Background: a motor-driven toilet lid hangs on a 10 mm stainless shaft under a fixed plastic cover. Two of these parts carry the shaft, so 40 are needed a year.

What it must do:
- Let the shaft turn by 117° at 30°/s, without grease and without squeaking, in damp air and cleaner vapour.
- Hold the shaft's axis 12 mm below the cover's flat underside.
- Fix to two M4 inserts in the cover, 15 mm ahead of and behind the axis. The inserts are 8 mm long, and are reached from below only.
- Keep the shaft centred endways: the lid's two arms sit on it with their inner faces 75 mm from the middle, and should find a stop there with about 0.5 mm of play.
- Take 130 N, when the motor's clutch slips at 7 N m on something caught 55 mm from the axis.

Acetal slides on stainless steel without grease and takes up little water, so the block is its own bearing and needs no bush. It is milled from plate as a plain cuboid of 44 × 24 × 12 mm.

The 24 mm height puts the bore in the middle, 12 mm from either face. The block therefore fits either way up. The bore is 10.2 mm, for 0.2 mm of play on the shaft. Over 12 mm of width, 130 N presses with only 130 / (10 × 12) = 1.1 MPa.

Two 4.5 mm holes run through the full height, 15 mm either side of the axis, with 7.6 mm of material between each and the bore. M4 × 30 screws pass through and reach 6 mm into the inserts.

With its outer face 74.5 mm from the middle, each block is also the end stop for its arm.

The model, in CadQuery:

```python
"""Hinge block. The origin is its middle, on the shaft's axis; y points up to the cover's underside at y = 12, and z runs along the shaft."""

import cadquery as cq

CLEAR = {3: 3.4, 4: 4.5, 5: 5.5, 6: 6.6, 8: 9}
HINGE_Z = -12
HINGE_D = 10
BLOCK_L, BLOCK_W, BLOCK_HOLES = 44, 12, (-15, 15)

result = (
    cq.Workplane("XY")
    .box(BLOCK_L, -2 * HINGE_Z, BLOCK_W)
    .faces(">Z")
    .workplane(origin=(0, 0, 0))
    .hole(HINGE_D + 0.2)
    .faces(">Y")
    .workplane(origin=(0, 0, 0))
    .pushPoints([(x, 0) for x in BLOCK_HOLES])
    .hole(CLEAR[4])
)
```
